Inside a prosthetic finger, a pair of these rods makes the outer segment bend along with the first. Datum: knuckle axis, finger straight, z along the finger, y to the back of the hand.

- One 2.5 mm pin is fixed to the hand at (5, 5). The other, in the outer segment, is at (-5.5, 43.5).
- Each rod runs in a slot 1.4 mm wide.
- The middle joint has a round boss of 3.25 mm radius at (0, 40), which crosses the slot.
- A spring coil of 4.35 mm radius surrounds the knuckle and reaches into the rod's plane. In the closed finger the rod has turned 85° about its fixed pin, toward the palm, and lies over that coil.

Load on each rod: 70 N tension in use, and 185 N once, in an accident. Greased, some sweat. Six a hand, 600 a year.

A straight bar fails here. Its line passes 4.4 mm from the middle joint, so with a half width of 2.2 it would cut into the 3.25 mm boss. The rod therefore runs up behind the knuckle, crosses over, and passes the boss on the palm side, with 0.2 mm to spare when the finger is straight.

It is a flat profile, so I cut it by laser from 1 mm stainless 301, a spring steel, and ream both holes to 2.53 for the pins. One millimetre leaves 0.4 in the slot. The bar is 4.4 wide, with bends of 12 mm radius.

In the closed finger the bar would lie on the spring. A hollow of 4.8 mm radius in its edge clears the coil by 0.45.

That leaves 2.8 mm of width, about 2 mm off the line of pull, and it is the weakest section. At 70 N tension and bending add up to about 130 MPa, and at 185 N to about 350, which hard 301 stands.

The model, in build123d:

```python
"""Coupling rod, drawn flat from the knuckle axis: x and y here are the brief's y and z, and z is the rod's thickness."""

import math
from build123d import *

PITCH = 20
INNER_Z, OUTER_Z = 172, 168  # knuckle heights
FINGERS = {"index": (-1.5 * PITCH, OUTER_Z, 40), "middle": (-0.5 * PITCH, INNER_Z, 40), "ring": (0.5 * PITCH, INNER_Z, 40), "little": (1.5 * PITCH, OUTER_Z, 37)}  # x, z, first segment
LINK_PIN = 2.5
PLAY = 0.03
ANCHOR = (5, 5)  # coupling rods' fixed pin
CRANK = (-5.5, 3.5)  # their moving pin, from the middle joint
ROD_T = 1
BAR_W = 4.4
ROD_TURN, ROD_RELIEF = 85, 4.8  # the rods have turned so far on the shut stop; radius of the hollow in their edge that then clears the coils
Z = Vector(0, 0, 1)


def plus(a, b):
    return (a[0] + b[0], a[1] + b[1])


def polar(radius, angle):
    """(y, z) at that angle from z toward y."""
    return (radius * math.sin(math.radians(angle)), radius * math.cos(math.radians(angle)))


def bar_outline(path):
    """A flat bar of one width along a path with round bends."""
    with BuildSketch() as outline:
        with BuildLine() as centre:
            FilletPolyline(*path, radius=12) if len(path) > 2 else Line(*path)
        SlotArc(centre.wires()[0], BAR_W) if len(path) > 2 else SlotCenterPoint(centre.line @ 0.5, path[-1], BAR_W)
    return outline.sketch


def rod_outline(path):
    """A finger's coupling rod: a bar with a hollow where it lies over the spring in the fist."""
    with BuildSketch() as outline:
        add(bar_outline(path))
        knuckle = Vector(plus(ANCHOR, polar(-math.hypot(*ANCHOR), math.degrees(math.atan2(*ANCHOR)) + ROD_TURN)))
        with Locations(knuckle):
            Circle(ROD_RELIEF, mode=Mode.SUBTRACT)
        corners = outline.vertices().filter_by(lambda v: abs((Vector(v) - knuckle).length - ROD_RELIEF) < 0.01).sort_by(Axis.Y)
        fillet([corners[0], corners[-1]], BAR_W / 2)
    return outline.sketch


def rod_path(length):
    return [ANCHOR, (ANCHOR[0], 13), (-6, length - 7), plus((0, length), CRANK)]


path = rod_path(FINGERS["ring"][2])
thickness = ROD_T
outline = rod_outline

with BuildPart() as part:
    extrude(outline(path), amount=thickness, dir=Z)
    with Locations(path[0], path[-1]):
        Hole((LINK_PIN + PLAY) / 2)

result = part.part
```
